- The middle member of a two-axis joint that lets a scrubbing brush lie flat on the floor while it is driven.
- Datum: the point where the two level axes cross, on the vertical drive axis.
- Inside: a steel hub of 40 mm diameter. Two stainless pins of 8 mm stick out of it on one axis, to a radius of 31 mm.
- Outside: a steel cup of 72 mm bore. Two like pins point inward on the other axis, to a radius of 24 mm.
- Tilt: 3° each way on both axes, and it must end there.
- Load: 28 Nm peak torque, 12 Nm steady, at 260 rpm, with 430 N downward.
- Cleaning water is poured into the cup from above and must get through to the brush. No greasing.
- 600 a year.

It rocks on wet steel pins at every turn and cannot be greased, so it is acetal and needs no bushes. It is turned from tube, parted off and cross-drilled.

The ring is 16 mm high, and its own edges are the tilt stops. For an edge to touch the 40 mm hub at 3°, the inner radius is (20 + 8 sin 3°) / cos 3° = 20.45 mm. Against the cup, the outer radius is (36 - 8 sin 3°) / cos 3° = 35.63 mm.

The pin holes are 8.3 mm, so that the pins turn freely. Each hub pin bears over about 10.5 mm. At peak torque it carries 28,000 / (2 x 25.7) = 545 N, and with its share of the downward load about 7 MPa.

Four vertical holes of 8 mm, at 45° to the pins on a 29 mm radius, let the water fall into the brush. There they leave 12 mm of acetal beside each pin hole.

The part in OpenSCAD (millimetres):

```openscad
// Gimbal ring. The origin is on the drive axis, 102 below the datum; z points up.

$fn = 96;
eps = 0.01;

BRUSH_TOP = 90;
GIMBAL_TILT = 3;
GIMBAL_Z = 102;
RING_HALF = 8;
BRUSH_HUB_D = 40;
CUP_D = [88, 72];
CUP_RIM = 114;
GIMBAL_PIN_D = 8;

function ring_r(d, way) =
    round(100 * (d / 2 + way * RING_HALF * sin(GIMBAL_TILT)) / cos(GIMBAL_TILT)) / 100;

RING_R = [ring_r(BRUSH_HUB_D, 1), ring_r(CUP_D[1], -1)];
RING_DRAINS = [for (a = [45:90:315]) 29 * [cos(a), sin(a)]];  // the water falls through them into the brush

module ring() {
    translate([0, 0, GIMBAL_Z])
        difference() {
            cylinder(r = RING_R[1], h = 2 * RING_HALF, center = true);
            cylinder(r = RING_R[0], h = 2 * (RING_HALF + eps), center = true);
        }
}

module pin_bores() {
    for (a = [0, 90])
        translate([0, 0, GIMBAL_Z])
            rotate([0, 0, a])
                rotate([0, 90, 0])
                    cylinder(d = GIMBAL_PIN_D + 0.3, h = CUP_D[0], center = true);
}

module drains() {
    for (at = RING_DRAINS)
        translate([at[0], at[1], BRUSH_TOP])
            cylinder(d = 8, h = CUP_RIM - BRUSH_TOP);
}

difference() {
    ring();
    pin_bores();
    drains();
}
```
